Please design the bar that holds up the water mast of a pressure washing robot. It spans two upright aluminium legs and is welded onto their level tops. Measured from the mast's axis, the legs' inner faces stand at 110 mm; each leg is 9.5 mm thick and 24 mm wide.

The mast is a 20.64 mm threaded stem that passes straight down through the bar. A lock nut with a 34 mm washer clamps from below. A saddle clamps from above; its channel leaves 29 mm for the bar, and a 40 mm circle round the mast. The welded frame may put the mast 2 mm off centre in any direction.

A snagged hose loads the mast with up to 150 N, and with 53 N m about the line between the legs. The pipe below, fixed to the deck, shares that moment. The bar lives outdoors in spray. We need 200 a year.

The bar has to resist twisting, weld to the legs and forgive a misplaced mast. I cut it from 7.94 mm 6061-T6 plate by laser, 239 mm long, so that it ends flush with the legs' outer faces, and 24 mm wide like them.

The mast hole is 25 mm, which leaves 2.2 mm all round the stem. The 34 mm washer still covers it with the mast off centre. A hole that size would leave nothing of a 24 mm bar, so the middle swells to a 35 mm boss with a 5 mm ring round the hole. Both fit the saddle's channel.

If the bar took all 53 N m, each half would carry 26.5 N m, about 65 MPa in shear. Next to the welds, where the alloy softens to about 60 MPa in shear, it relies on the pipe's share.

The upper edges are rounded 1.5 mm on the mill. The bar is powder-coated with the frame after welding.

CAD program (CadQuery, mm):

```python
"""Bridge bar. The mast's two lock nuts clamp it. Until they are tight the mast floats 2.2 each way in its hole, so that the welded frame may scatter."""

import cadquery as cq

BAR_PLATE = 7.94
PLATE = 9.53
EASED = 1.5
RAIL_OUT = 110
BRIDGE_W = 24
MAST_HOLE = 25
BRIDGE_BOSS = 35
BRIDGE_CORNER = 2.5


def bridge_blank():
    boss = cq.Workplane("XY").circle(BRIDGE_BOSS / 2).extrude(BAR_PLATE)
    return (
        cq.Workplane("XY")
        .rect(2 * (RAIL_OUT + PLATE), BRIDGE_W)
        .extrude(BAR_PLATE)
        .union(boss)
        .edges("|Z")
        .fillet(BRIDGE_CORNER)
    )


bar = (
    bridge_blank()
    .faces(">Z")
    .edges()
    .fillet(EASED)
    .faces(">Z")
    .workplane(origin=(0, 0, 0))
    .hole(MAST_HOLE)
)

result = bar
```
